Keeps a spring contact centred and insulated inside the vacuum end of a coaxial feedthrough. z is from the flange's sealing face, air towards +z.

- Earthed body: 2.8 bore from z = -3.6 to 2.7, then 6.5 to z = 13. The edge where the 2.8 bore meets the 6.5 has a 0.2 chamfer. An earthed metal face at z = 13.6, with a 4.6 opening, closes it in.
- Contact: 1.5 across from z = -3.3 to 4.0, its fingers opening by 0.07 a side; then 2.2 to z = 6.9. It is pushed in from +z, and its tip must always stay behind this piece's.
- A 1.5 conductor continues behind the contact.
- 500 V; -200 to 450 °C. In the cold, the steel round it closes in by about 0.03 mm more than this piece shrinks.
- High vacuum: no gas release, no sealed pockets.
- 300 a year.

Polymers do not survive 450 °C and give off gas in vacuum, so this is alumina: pressed as a plain blank, cut green, fired and ground.

Thin ceramic should not carry side loads. The head, 6.45 mm across and 10.7 long, bears in the body, and its 2.3 mm bore centres the contact's barrel with 0.05 mm a side. The stem, 2.6 mm with a 0.4 mm wall, stands free in its bore by 0.1 mm a side. A 0.2 mm radius eases the corner between them.

The stem's bore is 1.8 mm, so the fingers can open. Chamfers at both bores lead the contact in.

The head ends at z = 13.4, leaving 0.2 mm of end play: ample for the 0.03 mm of thermal movement and for scatter. The tip starts 0.3 mm ahead of the contact, so it stays ahead. The same loose fits let gas escape.

CAD program (CadQuery, mm):

```python
"""Nose insulator. The long head bears in the body and centres the socket's barrel; the thin stem stands free."""

import cadquery as cq

SEAT_PLAY = 0.05
NOSE_MOUTH_Z = -3.6
CAVITY_D = 6.5
CAVITY_Z = 2.7
EDGE = 0.2
SEAL_WALL = 0.4
CERAMIC_FROM = 14
SLEEVE_FROM = CERAMIC_FROM - SEAL_WALL
SOCKET_D = 2.2
NOSE_END_PLAY = 0.2
STEM_D, STEM_BORE_D, STEM_BORE_Z, GUIDE_D = 2.6, 1.8, 3.5, SOCKET_D + 0.1
HEAD_D, HEAD_TO = CAVITY_D - SEAT_PLAY, SLEEVE_FROM - NOSE_END_PLAY


def half_section(z, *steps):
    """Half of a stepped round that starts at z; a step is (diameter, the z where it ends)."""
    points = [(0, z)]
    for d, end in steps:
        points += [(d / 2, points[-1][1]), (d / 2, end)]
    return cq.Workplane("XZ").polyline(points + [(0, points[-1][1])]).close()


def rim(part, d, z):
    """The round edge of diameter d at the height z."""
    circles = part.edges("%CIRCLE")
    return circles.filter(lambda e: abs(2 * e.radius() - d) + abs(e.Center().z - z) < 0.001).vals()


stock = 0

head_d, head_from, end = HEAD_D + 2 * stock, CAVITY_Z - stock, HEAD_TO + stock
outside = half_section(
    NOSE_MOUTH_Z - stock, (STEM_D + 2 * stock, head_from), (head_d, end)
).revolve(360, (0, 0, 0), (0, 1, 0))
bore = half_section(
    NOSE_MOUTH_Z - stock, (STEM_BORE_D, STEM_BORE_Z), (GUIDE_D - stock, end)
).revolve(360, (0, 0, 0), (0, 1, 0))
p = outside.cut(bore)
p = p.newObject(rim(p, head_d, head_from) + rim(p, head_d, end)).chamfer(EDGE + 2 * stock)
p = p.newObject(rim(p, STEM_BORE_D, STEM_BORE_Z)).chamfer(EDGE - stock / 2)  # lead-ins for the socket
p = p.newObject(rim(p, GUIDE_D - stock, end)).chamfer(EDGE + 1.5 * stock)
p = p.newObject(rim(p, STEM_D + 2 * stock, head_from)).fillet(EDGE)

result = p
```
